At the end of a fixed tube, this part keeps a hand-turned launching head from sliding off and carries a spring that holds back the next 40 to 40.6 mm ball. From the tube's axis and end shoulder, with x sideways and y up: a 46.9 mm spigot stands 6 mm forward, with 3.2 mm wide pockets, bottoming at radius 22.5, on opposite sides at y = 0, 3 mm along; the head's shoulder turns just behind, from radius 24.2 outward, and its inner wall is at radius 29.5; and the spring's eyes need M2 screws at (±15.6, 18.3), facing forward. The head pushes forward with about 11 N from its detent and weight, and 20,000 are wanted a year.

Small threads in a narrow ring decide the material: aluminium holds M2 and M3 threads directly, where a plastic would need inserts. The ring is turned from tube, then drilled and tapped.

It is 54 mm across, so it overlaps the head's shoulder by 2.8 mm and stays 2.5 mm inside the head's wall. The 42 mm bore passes the largest ball with 1.4 mm to spare. A 47 mm seat, 6 mm deep, fits over the spigot.

Two M3 set screws pass the 3.5 mm wall over the seat, 3 mm from the back, and enter the pockets. They lock the ring by shape, so the 11 N doesn't rest on friction. In front of the seat the wall is 6 mm thick. The M2 holes sit in its middle and are drilled 4.6 mm deep, so they stay within the 6 mm of solid metal there.

The part in build123d (millimetres):

```python
"""Throat ring."""

import math
from functools import cache
from build123d import *

COLLAR_END = 48
RING_SEAT_D = 47
RING_START, RING_L, RING_D, BORE_D = 42, 12, 54, 42
SET_SCREW_AT = 3
SET_SCREW_ANGLES = (0, 180)
GATE_AT = (15.6, 18.3)
GATE_THREAD = 3.4
GATE_HOLE = 4.6
UP = (Align.CENTER, Align.CENTER, Align.MIN)
DOWN = (Align.CENTER, Align.CENTER, Align.MAX)
CUT = Mode.SUBTRACT


def polar(radius, angle):
    return radius * math.cos(math.radians(angle)), radius * math.sin(math.radians(angle))


def radial(angle, radius, z):
    """A plane on a round wall, facing outward."""
    return Plane((*polar(radius, angle), z), x_dir=(*polar(1, angle + 90), 0), z_dir=(*polar(1, angle), 0))


@cache
def make_throat_ring():
    with BuildPart() as ring:
        Cylinder(RING_D / 2, RING_L, align=UP)
        Cylinder(BORE_D / 2, RING_L, align=UP, mode=CUT)
        Cylinder(RING_SEAT_D / 2, COLLAR_END - RING_START, align=UP, mode=CUT)
        chamfer(ring.edges().group_by(Axis.Z)[0].sort_by(SortBy.LENGTH)[0], 0.4)
        with Locations(*((side * GATE_AT[0], GATE_AT[1], RING_L) for side in (-1, 1))):
            Cylinder(1, GATE_THREAD, align=DOWN, mode=CUT)
            Cylinder(0.8, GATE_HOLE, align=DOWN, mode=CUT)
        with Locations(*(radial(angle, RING_D / 2, SET_SCREW_AT) for angle in SET_SCREW_ANGLES)):
            Cylinder(1.5, 5, align=DOWN, mode=CUT)
    return ring.part


result = make_throat_ring()
```
